Four quadcopter arms are clamped at their roots between an upper plate and this lower one, on whose screw heads the aircraft also lands. With x from the centre line and y toward the tail, M3 screws pass up through it at (±33.5, -46.1), (±29.5, -27.1), (±29.0, 9.1) and (±30.2, 28.5) mm for the arms, and at (±15.25, -25.25) and (±15.25, 5.25) for the circuit boards; press nuts for optional arm braces need 4.2 mm holes at (±34.3, -8). A rotor lifts with up to 30 N about 130 mm outside the outer arm screw, so the inner end of its arm bears down beside a board screw with about 150 N, and the workshop, which has no carbon fibre, needs 2,000 light, cheap plates a year.

The plate only has to tie fourteen holes together in one plane, so I rout it from flat phenolic laminate, which needs no mould. It is 2 mm thick. The worst load, 150 N, reaches it at the head of a board screw. That head bears on a ring of about 17.5 mm², which gives 9 MPa.

The outline runs like a belt round the outer holes with a radius of 5 mm. That leaves 3.4 mm of laminate beside each arm screw and 2.9 mm beside each brace nut. Front and rear edges are hollowed, because no screw lies there. The brace holes stand on two small ears, so the sides need not be wide all along.

Three diamond windows on the centre line take out weight between the screws. The whole plate measures about 79 x 85 mm.

The model, in CadQuery:

```python
"""Bottom plate."""

import math
import cadquery as cq

BOTTOM_T = 2
M3_HOLE = 3.2
PRESS_NUT_HOLE = 4.2
STACK_Y = -10
STACK_PITCH = 30.5
FRONT_SWEEP, REAR_SWEEP = -32, 40.5
ARM_POST, ARM_NUT = (26.5, 8), (13, -6)  # the two screws in an arm's root, along and across
BRACE_HOLE = (34.3, -8)  # for the optional arm braces


def on_arm(front, along, across):
    """A point of a left arm in the frame's plan; across counts away from the other left arm."""
    sweep, side = (math.radians(FRONT_SWEEP), -1) if front else (math.radians(REAR_SWEEP), 1)
    return (STACK_PITCH / 2 + along * math.cos(sweep) - side * across * math.sin(sweep),
            STACK_Y + side * STACK_PITCH / 2 + along * math.sin(sweep) + side * across * math.cos(sweep))


def both(*points):
    """Points and their mirror images across the centre line."""
    return [(side * x, y) for x, y in points for side in (1, -1)]


def square(pitch, y=0):
    return both((pitch / 2, y - pitch / 2), (pitch / 2, y + pitch / 2))


FRONT_POST, REAR_POST = on_arm(True, *ARM_POST), on_arm(False, *ARM_POST)
FRONT_NUT, REAR_NUT = on_arm(True, *ARM_NUT), on_arm(False, *ARM_NUT)
ARM_POSTS = both(FRONT_POST, REAR_POST)
ARM_NUTS = both(FRONT_NUT, REAR_NUT)
STACK = square(STACK_PITCH, STACK_Y)


def belt(circles):
    """The outline of a belt that runs anticlockwise round circles (x, y, r); a negative r is a hollow in the outline."""
    runs = []
    for (x0, y0, r0), (x1, y1, r1) in zip(circles, circles[1:] + circles[:1]):
        heading = math.atan2(y1 - y0, x1 - x0) - math.asin((r1 - r0) / math.hypot(x1 - x0, y1 - y0))
        out_x, out_y = math.sin(heading), -math.cos(heading)
        runs.append(((x0 + out_x * r0, y0 + out_y * r0), (x1 + out_x * r1, y1 + out_y * r1)))
    outline = cq.Workplane("XY").moveTo(*runs[0][0])
    for (_, end), (following, _) in zip(runs, runs[1:] + runs[:1]):
        outline = outline.lineTo(*end).tangentArcPoint(following, relative=False)
    return outline.close()


def symmetric(half):
    """A belt from the circles of its left half, listed from nose to tail."""
    return belt(half + [(-x, y, r) for x, y, r in reversed(half) if x])


# but for the two brace ears it lies under the upper plate
plate = symmetric([
    (0, -88, -44),
    (*FRONT_POST, 5),
    (*FRONT_NUT, 5),
    (36.5, -17.8, -4),
    (*BRACE_HOLE, 5),
    (36.5, 1.6, -4),
    (*REAR_NUT, 5),
    (*REAR_POST, 5),
    (0, 66, -40),
]).extrude(BOTTOM_T)

plate = (
    plate.faces(">Z").workplane(origin=(0, 0, 0))
    .pushPoints(ARM_POSTS + ARM_NUTS + STACK).hole(M3_HOLE)
    .pushPoints(both(BRACE_HOLE)).hole(PRESS_NUT_HOLE)
)

for y, w, h in ((STACK_Y, 15, 12), (STACK_Y - 22, 8, 7), (STACK_Y + 23, 8, 7)):
    window = (
        cq.Workplane("XY")
        .polyline([(0, y - h), (w, y), (0, y + h), (-w, y)]).close()
        .extrude(BOTTOM_T)
        .edges("|Z").fillet(2)
    )
    plate = plate.cut(window)

result = plate
```
